Behind the beam nozzle a strip of the cabin's round wall is still open, and it needs a lining piece. The cabin is a drum of 2330 mm inside radius. Distances along its axis count from the room's wall.

The piece fills 30 degrees either side of the nozzle's middle, and its rear edge is at 2500. A ring of 2333 mm inner radius lies behind it, with M5 threads at 2482, at 4, 15 and 26 degrees either side. Toward the front it stops at the nozzle's housing, which is centred at 1740. The housing reaches back 575 mm there up to 660 mm off the middle, 553 at 730, 487 at 800, 481 at 850, and 410 at 1165.

Don't touch the housing, but keep the gap neat. The drum turns right over, and someone may press on the free edge with 100 N. Patients look at it. Three a year.

It is a shallow piece of cylinder, so I cut it flat by laser and roll it to 2330 mm inside. The sheet is 3 mm 5052-H32, which fills the step to the ring at 2333 exactly, rolls well and takes white paint.

The front edge follows the housing in straight runs with a rounded corner. It stands 580 mm behind the nozzle's middle across the centre, 5 mm clear of the housing, then steps in from 705 mm off centre to 505 at 800, and to 427 at the sides. That leaves a strip 180 mm deep in the middle and 333 at the ends. The two corners follow the housing's shoulder. With corners at 740 and 850 mm, the edge would stand at 534 at 800 mm off centre and the housing at 487, which leaves 47 mm to look through. Here it leaves 18, and the gap stays between 5 and about 20 mm. The edge comes no closer at the sides, because the drum is lifted up round the finished housing, which bulges further back below the liner and clears the passing edge by only some 5 mm.

Six 5.5 mm holes match the ring's threads, 18 mm from the rear edge, and are drilled after rolling so that they stay round and in place. The rest hangs free. A 100 N push at a deep end, 0.3 m from the screws, is 30 N m. The last screw stands 4 degrees in from the end and the next some 450 mm further on, so nearly all of it goes through one. To stay under the yield of 193 MPa, 104 mm of sheet would have to share it, and one M5 head holds down far less: the sheet would keep a bend there. Before it is made, the ring needs six aluminium bars behind the sheet, 10 x 40 mm on edge, welded to its front face at 4, 16 and 29 degrees either side and ending 10 mm short of the free edge. A bar takes the 30 N m at 11 MPa.

The model, in CadQuery, lacks the six bars:

```python
"""Liner back."""

from math import cos, radians, sin
import cadquery as cq

ISO_Y = 1740
CABIN_R, CABIN_BACK, LINER_T = 2330, 2500, 3
LINER_ANGLE = 30
NOZZLE_WAY = [(705, 580), (800, 505), (1204, 436)]  # a quarter of the liner's opening for the nozzle, close to its housing's shoulder
NOZZLE_WAY_R = 110
RING_T = 12
LINER_SCREWS = (-11, 0, 11)  # degrees from the middle of each 30-degree half; this piece is screwed to a ring at its rear edge only
CLEAR = {5: 5.5}


def polar(r, angle):
    return r * cos(radians(angle)), r * sin(radians(angle))


RING_SCREWS = [s * LINER_ANGLE / 2 + a for s in (-1, 1) for a in LINER_SCREWS]
LINER_BACK_Y = CABIN_BACK - 1.5 * RING_T

# The rear half of the nozzle's opening, seen from above
right = [(NOZZLE_WAY[-1][0], 0), *NOZZLE_WAY[::-1]]
way = (
    cq.Workplane("XY", origin=(0, ISO_Y, 0))
    .polyline(right + [(-x, y) for x, y in right[::-1]])
    .close()
    .extrude(3000)
    .edges("|Z")
    .edges(">X or <X")
    .edges(">Y")
    .fillet(NOZZLE_WAY_R)
)

# The liner's inner face, thickened outwards so that the opening's edges stay square to it
half = LINER_ANGLE - 0.02
face = (
    cq.Workplane("XZ", origin=(0, ISO_Y, 0))
    .lineTo(*polar(CABIN_R, 90 - half))
    .threePointArc((0, CABIN_R), polar(CABIN_R, 90 + half))
    .close()
    .extrude(-(CABIN_BACK - ISO_Y))
    .cut(way)
    .faces("%CYLINDER")
    .faces(">Z")
    .val()
)
part = cq.Workplane(obj=face.thicken(LINER_T))

# Clearance holes for the screws to the ring
drill = (
    cq.Workplane("XY", origin=(0, LINER_BACK_Y, CABIN_R - 3))
    .circle(CLEAR[5] / 2)
    .extrude(LINER_T + 6)
)
for a in RING_SCREWS:
    part = part.cut(drill.rotate((0, 0, 0), (0, 1, 0), a))

result = part
```
